Where the right wing plugs into a drone's pod, a rib must close the pod's two skins and carry the wing's tubes. Measured from the joint face at mid-chord in the chord plane, it holds a 20 mm sleeve 36 mm ahead and 6 up, a 12 mm sleeve 34 mm aft and 4.7 up, and a connector centred 6 mm aft and 6 up. The connector has a 39.2 x 12.5 x 1 mm flange set 3.2 mm inside the joint, a 27.6 x 10.6 mm body and two screws 33.3 mm apart. A wing catch is clamped by an M3 screw 10 mm inboard at mid-chord, on a seat 22.5 mm up. The skins form a section 215 mm long and about 28 mm thick, and up to 215 N of lift passes from the tubes into the pod. We need 80 a year.

Tube hubs, a stepped connector pocket and an outline that follows two curved skins make this a sintered nylon piece. It needs no tool, and the mirrored left rib costs no extra set-up.

The rib is 14 mm deep round both sleeves and the connector, and elsewhere only a 3 mm web at the joint face. Under the main sleeve, 215 N over 20 x 14 mm is 0.8 MPa, which nylon carries easily. The bores have 0.15 mm of clearance for glue.

The connector's flange sits in a pocket 4.2 mm deep, and its body passes right through, so the leads can be soldered first. An 8 mm post rises through the top skin to the catch's seat. Its 4 mm hole takes a melted-in M3 insert, because the clamp screw is worked at every rigging.

CAD program (CadQuery, mm):

```python
"""Right pod root rib. The origin lies on the pod's centreline, at mid-chord in the chord plane: the joint face is at x = -194.3, y runs aft and z up."""

import math
import cadquery as cq

PLY = 3  # thickness of the rib's web at the joint face
GLUE = 0.12
SEAM = 0.18  # bond line between two skins
POD_WALL = 1.5
POD_DRAFT = 2
POD = [(-380, 71, 47, 98, 0.78, 0.84), (-300, 73, 53, 108, 0.77, 0.84), (-200, 76, 56, 112, 0.75, 0.84),
       (-60, 78, 58, 112, 0.73, 0.84), (60, 73, 58, 112, 0.86, 0.85), (140, 70, 57, 97, 0.95, 0.87),
       (250, 69, 53, 66, 0.95, 0.92)]
BLEND = [(-380, 71, 16, 8, 30, 15), (-320, 76, 20, 9, 32, 14), (-280, 82, 25, 10, 33, 13),
         (-238, 96, 31, 11, 32, 11), (-196, 115, 35, 11, 30, 10), (-155, 141, 38, 10, 27, 8.5),
         (-134, 161, 39, 9.5, 25, 8), (-110, 192, 40, 9.5, 22, 7.5), (-97, 212, 40, 11, 21, 7.5),
         (-75, 232, 40, 14.5, 19, 7), (-40, 240, 39, 18, 16, 5), (0, 240, 35, 17, 14, 3.2),
         (40, 240, 29, 11.8, 12, 1.7), (75, 230, 23, 5.9, 10, 0.8), (95, 212, 19, 2.3, 9, 0.6),
         (105, 190, 18, 1, 8, 0.6), (117, 162, 17, 1, 8, 0.8), (134, 140, 16, 1, 8, 1),
         (168, 106, 14, 1.5, 8, 1.5), (202, 85, 13, 2.5, 10, 2.5), (235, 70, 13, 5, 13, 5), (250, 69, 13, 6, 13, 6)]
ROOT_X = 194.3
POD_RIB_T = 14
HUB_WALL = 2
MAIN_SLEEVE = (-36, 6, 20, 18.1)
REAR_SLEEVE = (34, 4.7, 12, 10.1)
TUBE_FIT = 0.15
DSUB_FLANGE = (39.2, 12.5, 1)
DSUB_BODY = (27.6, 10.6, 4.5)
DSUB_HOLES = 33.3
DSUB_GAP = 6.4
LOOM_Y = 6
LOOM_Z = 6
CATCH_PITCH = 20
CATCH_Z = 22.5
CATCH_POST = 8


def between(rows, at):
    """The row at `at`, on curves that pass through the given rows and never overshoot them."""
    keys = [r[0] for r in rows]
    k = min(max(sum(key <= at for key in keys) - 1, 0), len(rows) - 2)
    h = keys[k + 1] - keys[k]
    t = (at - keys[k]) / h

    def slope(i, c):
        near = [j for j in (i - 1, i) if 0 <= j < len(rows) - 1]
        p, q = ((rows[j + 1][c] - rows[j][c]) / (keys[j + 1] - keys[j]) for j in (near[0], near[-1]))
        a, b = (keys[j + 1] - keys[j] for j in (near[0], near[-1]))
        return 3 * (a + b) / ((a + 2 * b) / p + (2 * a + b) / q) if p * q > 0 else 0

    return [(1 + 2 * t) * (1 - t) ** 2 * rows[k][c] + t * (1 - t) ** 2 * h * slope(k, c)
            + t * t * (3 - 2 * t) * rows[k + 1][c] + t * t * (t - 1) * h * slope(k + 1, c) for c in range(1, len(rows[0]))]


def solve(rising, low, high):
    """Where a rising function passes zero."""
    for _ in range(30):
        middle = (low + high) / 2
        low, high = (low, middle) if rising(middle) > 0 else (middle, high)
    return middle


def faired(points, t):
    """The point at t (0 to 1) of a fair curve, a cubic B-spline, that follows a row of control points."""
    n = len(points)
    knots = [0] * 3 + list(range(n - 2)) + [n - 3] * 3
    u = t * (n - 3)
    k = min(int(u), n - 4)
    near = points[k:k + 4]
    for r in (1, 2, 3):
        for j in range(3, r - 1, -1):
            f = (u - knots[j + k]) / (knots[j + k + 4 - r] - knots[j + k])
            near[j] = near[j - 1] * (1 - f) + near[j] * f
    return near[3]


def quarter(flank, crown, edge, shoulder, lip, full):
    """Control points (x, z) of a quarter section: from the blend's edge, over the shoulder, to the crown."""
    wing = edge - flank
    points = [(edge, 0), (edge, 0.5 * lip), (flank + 0.8 * wing, lip), (flank + 0.4 * wing, (2 * lip + shoulder) / 3),
              (flank + 0.05 * wing, shoulder), (0.98 * flank, (shoulder + crown) / 2),
              (full * flank, crown * (1 + full) / 2), (0.45 * flank, crown), (0, crown)]
    points = [(x - z * math.tan(math.radians(POD_DRAFT)) * min(1, x / flank), z) for x, z in points]
    for _ in range(2):
        cut = [(a[0] + (b[0] - a[0]) * f, a[1] + (b[1] - a[1]) * f)
               for a, b in zip(points, points[1:]) for f in (0.25, 0.75)]
        points = [points[0], *cut[1:-1], points[-1]]
    return points


def with_other_side(points):
    return points + [cq.Vector(-p.x, p.y, p.z) for p in points[-2::-1]]


def pod_net(y, side):
    """Control points of the skin's inside at y; side is 1 above the chord plane and -1 below it."""
    flank, crown, belly, full_top, full_low = between(POD, y)
    edge, *heights = between(BLEND, y)
    height, full, (shoulder, lip) = (crown, full_top, heights[:2]) if side > 0 else (belly, full_low, heights[2:])
    inside = quarter(flank - POD_WALL, height - POD_WALL - SEAM / 2, max(edge, flank) - POD_WALL, shoulder, lip, full)
    return [cq.Vector(x, y, side * (z + SEAM / 2)) for x, z in inside]


def pod_curve(y, side, off):
    """Control points of the pod's section at y, `off` outside the skin's inside."""
    here, fore, aft = (with_other_side(pod_net(y + step, side)) for step in (0, -0.5, 0.5))
    points = []
    for k, p in enumerate(here):
        if k in (0, len(here) - 1):
            along = cq.Vector(0, 0, side if k == 0 else -side)
        else:
            along = (here[k + 1] - p).normalized() + (p - here[k - 1]).normalized()
        points.append(p + (aft[k] - fore[k]).cross(along).normalized() * (side * off))
    return points


def pod_point(x, y, side=1, off=POD_WALL):
    curve = pod_curve(y, side, off)
    return faired(curve, solve(lambda t: x - faired(curve, t).x, 0, 1))


DSUB_DEPTH = DSUB_GAP / 2 + DSUB_FLANGE[2]


def connector_pocket(through):
    """What a root rib leaves free for its half of the D-sub 7W2."""
    face = (-ROOT_X, LOOM_Y, LOOM_Z)
    pocket = (
        cq.Workplane("YZ", origin=face)
        .pushPoints([(-DSUB_HOLES / 2, 0), (DSUB_HOLES / 2, 0)])
        .circle(0.85)
        .extrude(POD_RIB_T)
    )
    for size, depth in ((DSUB_FLANGE, DSUB_DEPTH), (DSUB_BODY, through)):
        pocket = pocket.union(
            cq.Workplane("YZ", origin=face)
            .rect(size[0] + 0.8, size[1] + 0.8)
            .extrude(depth)
            .edges("|X")
            .fillet(1.2)
        )
    return pocket


def hub_span(tube):
    y, _, d, _ = tube
    return y - d / 2 - HUB_WALL, y + d / 2 + HUB_WALL


def make_right_pod_root_rib():
    """It ends the blend, with hubs for both sleeves, the root socket's pocket and a post for the catch.."""
    ys = [-99, -92, -82, -70, -55, -36, -15, 5, 25, 45, 65, 80]
    top, low = ([(y, side * min(abs(pod_point(x, y, side, -GLUE).z) for x in (ROOT_X, ROOT_X - POD_RIB_T))) for y in ys]
                for side in (1, -1))
    rib = (
        cq.Workplane("YZ", origin=(-ROOT_X, 0, 0))
        .spline(top)
        .lineTo(*low[-1])
        .spline(low[-2::-1], includeCurrent=True)
        .close()
        .extrude(POD_RIB_T)
    )

    for start, end in ((-120, hub_span(MAIN_SLEEVE)[0]),
                       (hub_span(MAIN_SLEEVE)[1], LOOM_Y - DSUB_FLANGE[0] / 2 - HUB_WALL),
                       (hub_span(REAR_SLEEVE)[1], 120)):
        rib = rib.cut(
            cq.Workplane("YZ", origin=(PLY - ROOT_X, (start + end) / 2, 0))
            .rect(end - start, 200)
            .extrude(POD_RIB_T)
        )

    catch = cq.Workplane("XY", origin=(CATCH_PITCH / 2 - ROOT_X, 0, CATCH_Z))
    rib = rib.union(catch.circle(CATCH_POST / 2).extrude(-8))
    catch = cq.Workplane("XY", origin=(CATCH_PITCH / 2 - ROOT_X, 0, CATCH_Z))
    rib = rib.cut(catch.circle(2).extrude(-7))

    for y, z, d, _ in (MAIN_SLEEVE, REAR_SLEEVE):
        rib = rib.cut(cq.Workplane("YZ", origin=(-ROOT_X, y, z)).circle((d + TUBE_FIT) / 2).extrude(ROOT_X))
    return rib.cut(connector_pocket(POD_RIB_T))


result = make_right_pod_root_rib()
```
